Someone pushing a heavy leg press needs to hold their hips down on the seat. A handle stands at each side for this, and you are designing the bare bar.

- It is welded to the middle of a flat steel flange, 124 × 45 × 5 mm, which stands upright on the side of the base.
- The hand's part must run parallel to the flange's face, rising at 45°.
- A standing plate has its edge in the plane of the flange's outer face; leave at least 40 mm between it and a 32 mm grip.
- It takes a 14 mm trim ring, a 145 mm rubber grip and an end cap that covers the last 16 mm, all made for 25 mm tube.
- Pull: 600 N at the middle of the grip, in any direction.
- Coated steel, sweat and damp. 1,000 a year, the same piece for left and right.

A single 90° bend in 25 × 2.5 mm S355 tube reaches out from the flange and then runs along it. The same piece serves both sides, because only its position on the flange changes.

The grip's axis lies 62 mm from the flange, so 46 mm stay free for the knuckles. The bend has a 45 mm centre-line radius, with 17 mm of straight tube before it at the weld. After it come 178 mm of straight: 3 mm of gap, then ring, grip and cap.

The middle of the grip is 134.5 mm from the corner. A pull away from the flange bends the tube with 600 × 134.5 = 81 Nm; over 906 mm³ that is 89 MPa, a quarter of the yield. A pull square to both legs bends and twists the root to about the same figure. The tube is bent, welded and powder coated.

The model, in FreeCAD:

```python
"""Seat handle."""

import math

import FreeCAD as App
import Part
from FreeCAD import Vector

HANDLE_TUBE = (25, 2.5)
BEND_R = 45
SEAT_REACH = 62
GRIP_L = 145
RING_L = 14
CAP_L = 20
CAP_END = 4
GRIP_FROM = 3
LEG = GRIP_FROM + RING_L + GRIP_L + CAP_L - CAP_END

bend_start = Vector(SEAT_REACH - BEND_R, 0, 0)
bend_mid = Vector(
    SEAT_REACH - BEND_R + BEND_R * math.sin(math.radians(45)),
    BEND_R - BEND_R * math.cos(math.radians(45)),
    0,
)
bend_end = Vector(SEAT_REACH, BEND_R, 0)

path = Part.Wire([
    Part.LineSegment(Vector(0, 0, 0), bend_start).toShape(),
    Part.Arc(bend_start, bend_mid, bend_end).toShape(),
    Part.LineSegment(bend_end, Vector(SEAT_REACH, BEND_R + LEG, 0)).toShape(),
])


def sweep_circle(radius):
    profile = Part.Wire([Part.makeCircle(radius, Vector(0, 0, 0), Vector(1, 0, 0))])
    return path.makePipeShell([profile], True, False)


outer = sweep_circle(HANDLE_TUBE[0] / 2)
inner = sweep_circle(HANDLE_TUBE[0] / 2 - HANDLE_TUBE[1])

result = outer.cut(inner)
Part.show(result)
```
